- Outermost of eight planks that form the soft top of a hull-lifting table.
- Datum: the table's centre. The table is 1,070 mm square with its corners cut by 200 mm at 45°. The planks share its width equally and lie side by side.
- Six steel bars, 45 mm wide, cross underneath at 57, 171 and 285 mm to each side of the centre. They end 482 mm from it.
- Two clamping strips, 49.8 mm wide and 12 mm thick, cross all planks 360 mm to each side. They must lie below the surface.
- One M12 bolt per strip passes through this plank, 468 mm from the centre.
- Load: 79 kN, its share of an 80 t hull. Rain and sun.
- 40 a year.

The hull's plating should not meet steel, and the top must be cheap to replace. Oak does both, sawn from planed stock with the grain along the plank.

The plank is 133.5 mm wide, which leaves 0.25 mm per plank, and 66 mm thick. Its ends follow the table's 45° corners, so the length falls from 937 mm inside to 670 mm outside.

Two grooves, 50 mm wide and 20 mm deep, sink the strips 8 mm below the surface and leave 46 mm of wood under them. Oak swells across the grain, so the bolt holes are slots of 32 × 14 mm. They let the plank move 10 mm either way.

On bars that end 482 mm from the centre, the mean pressure is 79 kN / (6 × 45 × 80.6 mm²) = 3.6 MPa. The outer 53 mm overhang, so the bars' ends press harder. An even load acts 63 mm from the plank's inner edge, only 17.6 mm inside the bars' ends, and the pressure there rises to 2 × 79 kN / (6 × 45 × 3 × 17.6 mm²) = 11 MPa. Dry oak bears about 7 MPa across the grain, and wet oak about 4 MPa, so the ends of such bars crush the wood. This plank needs longer ones, and the table's designer is asked to lengthen all six by 38 mm at each end, from 964 to 1,040 mm. They then end 520 mm from the centre, which leaves 15 mm of the table's plate for the welds at their ends.

The longer bars carry 118.6 mm of the plank's width, and the load acts only 3.7 mm outside the middle of that. If the six share it evenly, the highest pressure is 79 kN / (6 × 45 × 118.6 mm²) × (1 + 6 × 3.7 / 118.6) = 2.9 MPa. The plank's flat underside suits them without a change.

CAD program (build123d, mm):

```python
"""End beam, from the middle of its underside, which lies 468 mm from the table's centre; +x is outward."""

from build123d import *

TABLE_AF = 1070
TABLE_CLIP = 200
BEAMS, TIMBER_T, TIMBER_GAP = 8, 66, 0.25
BEAM_PITCH = TABLE_AF / BEAMS
GROOVE_Y = 360
GROOVE_W = 50
GROOVE_DEPTH = 20
BEAM_X = [(k + 0.5) * BEAM_PITCH for k in range(BEAMS // 2)]
TIMBER_BOLT_X = (-BEAM_X[3], -BEAM_X[0], BEAM_X[0], BEAM_X[3])
TIMBER_SLOT = (32, 14)  # the outer bolts pass through slots, so that the oak can swell
HANGING = (Align.CENTER, Align.CENTER, Align.MAX)


def outline(points, plane=Plane.XY):
    with BuildSketch(plane) as sketch:
        Polygon(*[p[:2] for p in points], align=None)
        for x, y, size in (p for p in points if len(p) == 3):
            corner = sketch.vertices().sort_by_distance((x, y, 0))[0]
            if size > 0:
                fillet(corner, size)
            else:
                chamfer(corner, -size)
    return sketch.sketch


def both_halves(points):
    """The points, then their mirror images across the y axis."""
    return [*points, *[(-p[0], *p[1:]) for p in reversed(points)]]


def drilled(d, depth):
    Cylinder(d / 2, depth, align=HANGING, mode=Mode.SUBTRACT)


OCTAGON = both_halves([(TABLE_AF / 2, -TABLE_AF / 2, -TABLE_CLIP), (TABLE_AF / 2, TABLE_AF / 2, -TABLE_CLIP)])
k = 3

with BuildPart() as beam:
    with BuildSketch():
        Rectangle(BEAM_PITCH - TIMBER_GAP, TABLE_AF)
        add(Pos(-BEAM_X[k], 0) * outline(OCTAGON), mode=Mode.INTERSECT)
    extrude(amount=TIMBER_T)
    with Locations((0, -GROOVE_Y, TIMBER_T), (0, GROOVE_Y, TIMBER_T)):
        Box(BEAM_PITCH, GROOVE_W, GROOVE_DEPTH, align=HANGING, mode=Mode.SUBTRACT)
        if k == 0:
            drilled(13, TIMBER_T)
    if BEAM_X[k] == TIMBER_BOLT_X[-1]:
        with BuildSketch():
            with Locations((0, -GROOVE_Y), (0, GROOVE_Y)):
                SlotOverall(*TIMBER_SLOT)
        extrude(amount=TIMBER_T, mode=Mode.SUBTRACT)

result = beam.part
```
